- Needed: 1,000 a year, one per heated microplate shaker. The part sits on a sprung arm and is the fixed stop for one end of the plate, which it also centres sideways.
- Datum: the arm's mounting face, at the middle of its T-shaped head. The head is 79 mm long, 3.5 high and 4.5 thick, with M2 threads at ±37 mm on its centreline.
- Plate: 127.76 x 85.48 mm (±0.25), corners R1.6 or more, flange from 2.41 high. Its end must stand 2.6 mm in front of the datum, its underside 6.25 to 10.25 below. The heater plate's top, at 95 °C, is 10.25 below.
- Side play: at most 0.4 mm each way. Plates may be set down 0.5 mm off centre before the arm swings shut.
- A gripper needs the middle 100 mm of the long sides.
- Width limit: 90 mm.
- Loads: 32 N on the end face, 8 N sideways, 40 N by hand.
- Wiped with alcohol or dilute bleach.

Two flat jaws set the plate's end position, and a finger beyond each jaw takes a long side. Polycarbonate stays stiff beside a 95 °C plate, and one moulding forms jaws, fingers and screw seats.

- **Jaws:** their faces are 2.6 mm from the arm. The web between them lies 0.5 mm further back, so a slight bow can't become the stop. They reach 8.75 mm down: 1.5 above the heater plate, yet about 0.9 mm onto the lowest flange. With an even share, each bends with about 16 N x 6.5 mm / 14.6 mm³ = 7 MPa.
- **Fingers:** 86 mm apart, which leaves the narrowest plate (86 - 85.23) / 2 = 0.39 mm each way. They flare toward the tips to gather an off-centre plate. They cover only 4.9 mm of each side, so the gripper has room.
- **Finger roots:** 1.1 mm chamfers thicken them, but as drawn they are too large. A plate with R1.6 corners touches there first when it sits to one side. Against a finger, such a corner clears a chamfer of at most 1.6 x (2 - √2) = 0.94 mm, so the plate's end stands 1.1 - 0.94 = 0.16 mm off the jaw there. Before the part is made, `CORNER_ROOT` must go from 1.1 to 0.8 mm.
- **Back:** a 2 mm lip rests on the arm's head and sets the height while the screws go in. Draft of 1° frees the deep faces from the mould.
- **Screw seats:** they lie 0.8 mm from the arm and an M2 pan head is 1.6 mm high, so the heads reach 2.4 mm and stay 0.2 mm behind the jaws' faces. From seats at 1.1 mm they would stand 0.1 mm proud, and a 6.1 mm flange with its underside 6.25 mm below the datum would stop on them instead of on the jaws.

CAD program (build123d, mm):

```python
"""Corner bar."""

from build123d import *

DRAFT = 1
TEE_W = 79
TEE_H = 3.5
CORNER_BAR_W = 90
BAR_TOP = 3.75
BAR_BACK = 4
CORNER_JAW_T = 2.6
JAW_BEVEL = 1.2
JAW_Y = 32
JAW_FOOT = -8.75
WEB_STEP, WEB_FOOT, BAR_SCREW_Y, BAR_SCREW_SEAT = 0.5, -3.25, 37, 0.8  # the seat sinks an M2 pan head 0.2 behind the jaws
NEST_W, CORNER_ROOT, CORNER_LAND, CORNER_L = 86, 1.1, 5.8, 7.5  # the root clears the R1.6 corners of a centred 85.48 plate; beyond the land a finger flares
UP, CUT = (Align.CENTER, Align.CENTER, Align.MIN), Mode.SUBTRACT
SIDES = (-1, 1)


def rounds(points, d, z0, z1, mode=Mode.ADD):
    with Locations(*[(x, y, z0) for x, y in points]):
        Cylinder(d / 2, z1 - z0, align=UP, mode=mode)


def holes(points, d, z0, z1):
    rounds(points, d, z0, z1, CUT)


def block(x0, x1, y0, y1, z0, z1, r=0, mode=Mode.ADD, taper=0):
    """A pad or pocket drawn at z0 and extruded to z1."""
    with BuildSketch(Plane.XY.offset(z0)) as plan:
        with Locations(((x0 + x1) / 2, (y0 + y1) / 2)):
            RectangleRounded(abs(x1 - x0), abs(y1 - y0), r) if r else Rectangle(abs(x1 - x0), abs(y1 - y0))
    with BuildPart() as body:
        extrude(plan.sketch, z1 - z0, taper=taper)
    add(body.part, mode=mode)


def mirrored(half):
    return half + [(-a, b) for a, b in reversed(half)]


def clamp_bar(width, jaw, bevel):
    """Seat on the arm at z = 0, jaws toward +z; x runs along the bar and y up."""
    half, tee, web = width / 2, TEE_W / 2 + 0.2, jaw - WEB_STEP
    with BuildPart() as bar:
        block(-half, half, JAW_FOOT, BAR_TOP, 0, -BAR_BACK, taper=DRAFT)
        block(-tee, tee, 2 * JAW_FOOT, TEE_H / 2, 0, -BAR_BACK, mode=CUT, taper=-DRAFT)
        with BuildSketch(Plane.YZ):
            Polygon((-1, -BAR_BACK), (JAW_FOOT - 1, -BAR_BACK), (JAW_FOOT - 1, -1), align=None)
        extrude(amount=half, both=True, mode=CUT)
        with BuildSketch(Plane.YZ):
            Polygon((WEB_FOOT, 0), (BAR_TOP, 0), (BAR_TOP - bevel, web), (WEB_FOOT + 0.1, web), align=None)
        extrude(amount=JAW_Y + 1, both=True)
        for i in SIDES:
            block(i * JAW_Y, i * half, JAW_FOOT, BAR_TOP, 0, jaw, taper=DRAFT)
        holes([(i * BAR_SCREW_Y, 0) for i in SIDES], 2.2, 0, jaw)
        holes([(i * BAR_SCREW_Y, 0) for i in SIDES], 4.4, BAR_SCREW_SEAT, jaw)
    return bar.part


half, side, root = CORNER_BAR_W / 2, NEST_W / 2, NEST_W / 2 - CORNER_ROOT
with BuildPart() as bar:
    add(clamp_bar(CORNER_BAR_W, CORNER_JAW_T, 2.2))
    for i in SIDES:
        block(i * (root - 1), i * half, JAW_FOOT, BAR_TOP, 0, CORNER_L, taper=DRAFT)
    with BuildSketch(Plane.XZ):
        Polygon(*mirrored([(root, CORNER_JAW_T), (side, CORNER_JAW_T + CORNER_ROOT), (side + 0.04, CORNER_LAND), (half - 0.7, CORNER_L)]), align=None)
        for i in SIDES:
            Polygon(*[(i * half, 0), (i * (half - 4), -BAR_BACK), (i * half, -BAR_BACK)][::i], align=None)
    extrude(amount=-JAW_FOOT, both=True, mode=CUT)
    with BuildSketch(Plane.YZ):
        Polygon((-1, CORNER_L), (JAW_FOOT, CORNER_L), (JAW_FOOT, CORNER_L - 1), align=None)
    extrude(amount=half, both=True, mode=CUT)
    with BuildSketch(Plane.YZ):
        Polygon((BAR_TOP - JAW_BEVEL, CORNER_JAW_T), (BAR_TOP, CORNER_JAW_T - JAW_BEVEL), (BAR_TOP, CORNER_JAW_T), align=None)
    extrude(amount=root - 0.5, both=True, mode=CUT)

result = bar.part
```
